Two open seats in a press bed hold the crankshaft's bearing bushes, and each must be closed from above. From the crank's axis, the seat is a slot 280 mm wide, open up to the bed's top at 220 mm, where the surface is free for 380 mm to either side; the bush is 280 mm across and 240 mm of its length lies in the seat, with a 10 mm oil hole on top at mid-length, to be fed from a G1/4 pipe fitting, and a blind 12 mm hole 60 mm further outward for a pin that keeps it from turning. The blow itself acts horizontally into the bed, but when the clutch gives its full 63 kN m the overhung main gear lifts the nearer bush with about 150 kN (63 kN m / 0.546 m x 1,090 / 840); 40 are needed a year.

The cap is a short, thick beam over the bush, loaded upward. Ductile iron stands the repeated pull, and casting gives the stepped shape; it is stress-relieved, milled, bored and painted.

Its ears reach 270 mm to each side and are 110 mm thick. Four M36 screws, 205 mm from the axis, take 38 kN each. Over the bush 190 mm of iron remain, so bending there is 150 kN x 410 mm / 4 = 15.4 kN m, about 11 N/mm².

The middle fits the 280 mm slot and places the cap along the bed. It stops 40 mm above the axis, where its bored sides are still 5.8 mm thick; taken down to the axis they would run out to nothing.

A 10 mm hole leads oil down from a G1/4 port, and a blind 12 mm hole takes the pin. At about 150 kg the cap needs a hoist, hence two M16 threads for lifting eyes.

CAD program (CadQuery, mm):

```python
"""Main cap."""

import cadquery as cq

G14 = 13.16
BED_IN = 300
BED_OUT = 540
BED_TOP = 220
JOURNAL = 240
LINING = 20

MAIN_SEAT = JOURNAL + 2 * LINING
DOWEL_Y = 60
SCREW_CLEAR = 39  # M36
EYE = 16
DOWEL = 12
OIL_WAY = 10

half = (BED_OUT - BED_IN) / 2

cap = (
    cq.Workplane("XZ")
    .polyline([
        (-MAIN_SEAT / 2, 40), (MAIN_SEAT / 2, 40), (MAIN_SEAT / 2, BED_TOP), (270, BED_TOP), (270, BED_TOP + 110),
        (-270, BED_TOP + 110), (-270, BED_TOP), (-MAIN_SEAT / 2, BED_TOP),
    ])
    .close()
    .extrude(half, both=True)
    .edges("|Y").edges(">Z").fillet(20)
)
cap = cap.cut(cq.Workplane("XZ").circle(MAIN_SEAT / 2).extrude(half, both=True))

# Main cap screws
cap = (
    cap.faces(">Z").workplane(origin=(0, 0, 0))
    .rarray(2 * 205, 2 * 60, 2, 2)
    .hole(SCREW_CLEAR)
)

# Oil way, with a G1/4 port
cap = cap.faces(">Z").workplane(origin=(0, 0, 0)).cboreHole(OIL_WAY, G14, 16)

# Tapped for lifting eyes DIN 580
cap = (
    cap.faces(">Z").workplane(origin=(0, 0, 0))
    .pushPoints([(-100, 0), (100, 0)])
    .hole(EYE, 2.25 * EYE)
)

# Dowel
cap = cap.cut(cq.Workplane("XY").center(0, DOWEL_Y).circle(DOWEL / 2).extrude(MAIN_SEAT / 2 + 16))

result = cap
```
